- Floor of a 2 kg camera; carries electronics, sockets and fan, and the tripod or bracket.
- Datum: tripod axis at desk level; x across, y rearward, z up, mm.
- Shell: room 175.6 × 140.6, corners R6.8; M3 inserts at (±70, ±62), faces at z 4.5. Feet 3 high.
- Tripod: 1/4-20 clinch nut, hole 8.7; locating pin at y −14. Bracket: three M3 clinch nuts on a 40 circle, one at +y.
- Standoffs, hole 4.2: (−38, 45), (0, 45), (41, 45), (±36, −56), (42, −23), (42, 29).
- Rear sockets, x/z/opening: −52/17.4/17.6×14.6; −33/16.1/10×12; −17.5/17.1/14.6×13.6; −2/13.3/Ø8; 14/18.9/Ø12.9; 32/17.1/13×14; 51/13.5/16×6.8. Their faces need backing at y 67.4.
- Fan: 30 square, holes 24 apart, axis y 4, z 24, blowing toward +x against a face at x 79.5.
- Vents: in the shell's +x wall, 54 × 10 overall, centred on y 16.5, z 21. Duct ribs at y −12.5 and 45.5 reach in from that wall to x 81.6; the fan's wall must span them.
- Knock: 50 N sideways, 230 up.
- 20,000 a year.

One sheet can be floor, socket panel and fan mount, so I stamp it from 1.5 mm galvanised steel and paint it. The outline, 174.8 × 139.8 mm, leaves 0.4 mm a side in the shell.

Two walls fold up with a 1.5 mm inside radius: one 128 mm wide for the sockets, one 58 mm wide for the fan, centred on the vents to span their duct. Relief slots of 1.5 mm beside each keep the bends from tearing the floor.

A tripod must not bear on rubber feet. I emboss a round pad, 56 mm across, 2.7 mm down to 0.3 mm above the desk. It takes the tripod nut, the pin hole and the three bracket nuts, and its sloping rim stiffens the floor round them.

The knock puts 50 × 230 = 11.5 N m into the mount. On a small tripod head that bends the pad hard, so it needs a test.

CAD program (CadQuery, mm):

```python
"""Bottom plate."""

import math
import cadquery as cq

M3_CLEAR = 3.4
VENT_Y = 16.5
BASE_SCREWS = [(x, y) for x in (-70, 70) for y in (-62, 62)]
FOOT_H = 3
PLATE_W, PLATE_D, PLATE_R, PLATE_T = 174.8, 139.8, 6.5, 1.5
PLATE_TOP = FOOT_H + PLATE_T
PORT_WALL_W, PORT_WALL_Y, PORT_WALL_TOP, RELIEF = 128, 68.9, 32, 1.5
MOUNT_D, MOUNT_Z, BRACKET_R = 56, 0.3, 20  # the pad that bears on a tripod or bracket
NUT_HOLE_D = 8.7
PIN_D, PIN_Y = 5.2, -14  # for the locating pin of an ISO 1222 tripod
CLINCH_D, STANDOFF_H = 4.2, 6
FAN_Y = 4
FAN_Z = 24
FAN_PITCH = 24
FAN_HOLE_D = 27
FAN_WALL_X, FAN_WALL_W, FAN_WALL_TOP = 81, 58, 42.3
FAN_SCREWS = [(-side * FAN_PITCH / 2, side * FAN_PITCH / 2) for side in (-1, 1)]
BOARD_T, BOARD_Z = 1.6, FOOT_H + STANDOFF_H
BOARD_TOP = BOARD_Z + BOARD_T
BOARD_SCREWS = [(-38, 45), (0, 45), (41, 45), (-36, -56), (36, -56)]
PORTS = {"RJ45": (-52, 6.8, 17.6, 14.6), "power 5.5 x 2.1": (-33, 5.5, 10, 12), "mini-DIN 8": (-17.5, 6.5, 14.6, 13.6), "audio 3.5": (-2, 2.7, 8, 8),
         "BNC": (14, 8.3, 12.9, 12.9), "USB3-B": (32, 6.5, 13, 14), "HDMI-A": (51, 2.9, 16, 6.8)}
MODULE_X = 42
MODULE_Y = 3
SINK_SCREWS = [(0, -26), (0, 26)]
SINK_POSTS = [(MODULE_X + x, MODULE_Y + y) for x, y in SINK_SCREWS]


def polar(r, *angles):
    return [(r * math.cos(math.radians(a)), r * math.sin(math.radians(a))) for a in angles]


def mirrored(half):
    """A whole outline of (x, y) from its half at +x."""
    return half + [(-x, y) for x, y in reversed(half)]


BRACKET_NUTS = polar(BRACKET_R, 90, 210, 330)
BEND_X, BEND_Y = FAN_WALL_X - 2 * PLATE_T, PORT_WALL_Y - 2 * PLATE_T


def tongue(edge, bend, half):
    """The outline of a tongue that ends at its bend, with a relief on each side."""
    return mirrored([(half + RELIEF, edge), (half + RELIEF, bend - 1), (half, bend - 1), (half, bend)])


def flat_plate():
    """The bottom plate, whose tongues reach out to the fan wall and the port wall."""
    x, y = PLATE_W / 2, PLATE_D / 2
    fan = [(v, VENT_Y - u) for u, v in tongue(x, BEND_X, FAN_WALL_W / 2)]
    port = tongue(y, BEND_Y, PORT_WALL_W / 2)
    reliefs = fan[:3] + fan[5:] + port[:3] + port[5:]  # all but the tips
    return (
        cq.Workplane("XY", origin=(0, 0, FOOT_H))
        .polyline([(x, -y), *fan, (x, y), *port, (-x, y), (-x, -y)])
        .close()
        .extrude(PLATE_T)
        .edges("|Z")
        .filter(lambda e: any(math.dist((e.Center().x, e.Center().y), c) < 0.01 for c in reliefs))
        .fillet(0.6)
        .edges("|Z and (>X or <X) and (>Y or <Y)")
        .fillet(PLATE_R)
    )


def plate_wall(width, top):
    """A wall of the bottom plate, bent up from y = 0 toward +y."""
    bend_z = PLATE_TOP + PLATE_T
    c = math.sqrt(0.5)
    return (
        cq.Workplane("YZ")
        .moveTo(0, FOOT_H)
        .threePointArc((2 * PLATE_T * c, bend_z - 2 * PLATE_T * c), (2 * PLATE_T, bend_z))
        .lineTo(2 * PLATE_T, top)
        .lineTo(PLATE_T, top)
        .lineTo(PLATE_T, bend_z)
        .threePointArc((PLATE_T * c, bend_z - PLATE_T * c), (0, PLATE_TOP))
        .close()
        .extrude(width / 2, both=True)
        .edges("|Y and >Z")
        .fillet(2)
    )


pad = (
    cq.Workplane("XZ")
    .polyline([(0, MOUNT_Z), (MOUNT_D / 2, MOUNT_Z), (MOUNT_D / 2 + FOOT_H - MOUNT_Z, FOOT_H), (0, FOOT_H)])
    .close()
    .revolve(360, (0, 0, 0), (0, 1, 0))
)
port_wall = plate_wall(PORT_WALL_W, PORT_WALL_TOP).translate((0, BEND_Y, 0))
fan_wall = (
    plate_wall(FAN_WALL_W, FAN_WALL_TOP)
    .rotate((0, 0, 0), (0, 0, 1), -90)
    .translate((BEND_X, VENT_Y, 0))
)

plate = (
    flat_plate()
    .union(pad)
    .cut(pad.translate((0, 0, PLATE_T)))
    .union(port_wall)
    .union(fan_wall)
    .copyWorkplane(cq.Workplane("XY", origin=(0, 0, PLATE_TOP)))
    .pushPoints([(0, 0)])
    .hole(NUT_HOLE_D)
    .pushPoints([(0, PIN_Y)])
    .hole(PIN_D)
    .pushPoints(BASE_SCREWS)
    .hole(M3_CLEAR)
    .pushPoints(BOARD_SCREWS + SINK_POSTS + BRACKET_NUTS)
    .hole(CLINCH_D)
)

for x, z, w, h in PORTS.values():
    port = cq.Workplane("XZ", origin=(x, PORT_WALL_Y, BOARD_TOP + z))
    if w == h:
        port = port.circle(w / 2).extrude(PLATE_T)
    else:
        port = port.rect(w, h).extrude(PLATE_T).edges("|Y").fillet(0.6)
    plate = plate.cut(port)

fan_holes = (
    cq.Workplane("YZ", origin=(FAN_WALL_X - PLATE_T, FAN_Y, FAN_Z))
    .circle(FAN_HOLE_D / 2)
    .pushPoints(FAN_SCREWS)
    .circle(M3_CLEAR / 2)
    .extrude(PLATE_T)
)

result = plate.cut(fan_holes)
```
